- Job: the grip of a stick umbrella, which also hangs it on a rail up to 60 mm thick.
- Datum: the lower end of the umbrella's shaft, a steel tube 8 mm in diameter that enters the handle from above.
- A slot in the tube begins 50.6 mm above the datum and a thumb button 52 mm above it. Both must stay clear of the handle and its adhesive.
- The handle may reach 110 mm below the datum.
- Load: 150 N hung from the place that rests on the rail, passed into the tube.
- Used with wet hands, at 0 to 40 °C.
- 200,000 a year.

The handle must hook over 60 mm and pass 150 N into an 8 mm tube. I bend one crook from solid ABS rod, 18 mm thick, on a centre-line radius of 45 mm. That is 2.5 diameters, easy to bend hot. It leaves 72 mm inside the crook and about 68 mm at its mouth.

Moulding so thick a solid section would mean long cooling and sink marks, so rod is cut, rounded at the ends by 2.5 mm, bent and then drilled.

The socket is 8.1 mm wide and 45 mm deep, which ends it 5.6 mm short of the slot. Along the grip, the glue carries 150 / (π × 8 × 45) = 0.13 MPa. With the load 45 mm off the axis, the grip bends with 6,750 N mm. At the socket its section modulus is about 549 mm³, so the stress is 12 MPa, well within ABS.

The part in OpenSCAD (millimetres):

```openscad
/* Handle. Bent hot from solid rod. The shaft is glued in a drilled socket.
Z = 0 is the crook's lowest point; the datum, the shaft's lower end, is at Z = 110. */

$fn = 96;
eps = 0.01;

SHAFT_FOOT = 110;
GLUED_BORE = 8.1;
HANDLE_D = 18;
HANDLE_H = 155;
HANDLE_R = 45;
HANDLE_ARC = 203;
HANDLE_END = 4;
HANDLE_EDGE = 2.5;

bend_centre = [HANDLE_R, 0, HANDLE_R + HANDLE_D / 2];

// Straight rod along +Z with a rounded far end
module rod(length) {
    rotate_extrude()
        hull() {
            translate([0, -eps])
                square([HANDLE_D / 2, length - HANDLE_EDGE + eps]);
            square([HANDLE_D / 2 - HANDLE_EDGE, length]);
            translate([HANDLE_D / 2 - HANDLE_EDGE, length - HANDLE_EDGE])
                circle(HANDLE_EDGE);
        }
}

module bend() {
    rotate([90, 0, 0])
        rotate(180)
            rotate_extrude(angle = HANDLE_ARC, $fn = 144)
                translate([HANDLE_R, 0])
                    circle(d = HANDLE_D, $fn = 96);
}

module socket() {
    rotate_extrude()
        polygon([
            [0, SHAFT_FOOT - 0.3 * GLUED_BORE],
            [GLUED_BORE / 2, SHAFT_FOOT],
            [GLUED_BORE / 2, HANDLE_H + eps],
            [0, HANDLE_H + eps],
        ]);
}

module handle() {
    difference() {
        translate(bend_centre)
            union() {
                translate([-HANDLE_R, 0, 0])
                    rod(HANDLE_H - bend_centre.z);
                bend();
                rotate([0, 180 - HANDLE_ARC, 0])
                    translate([HANDLE_R, 0, 0])
                        rod(HANDLE_END);
            }
        socket();
    }
}

handle();
```
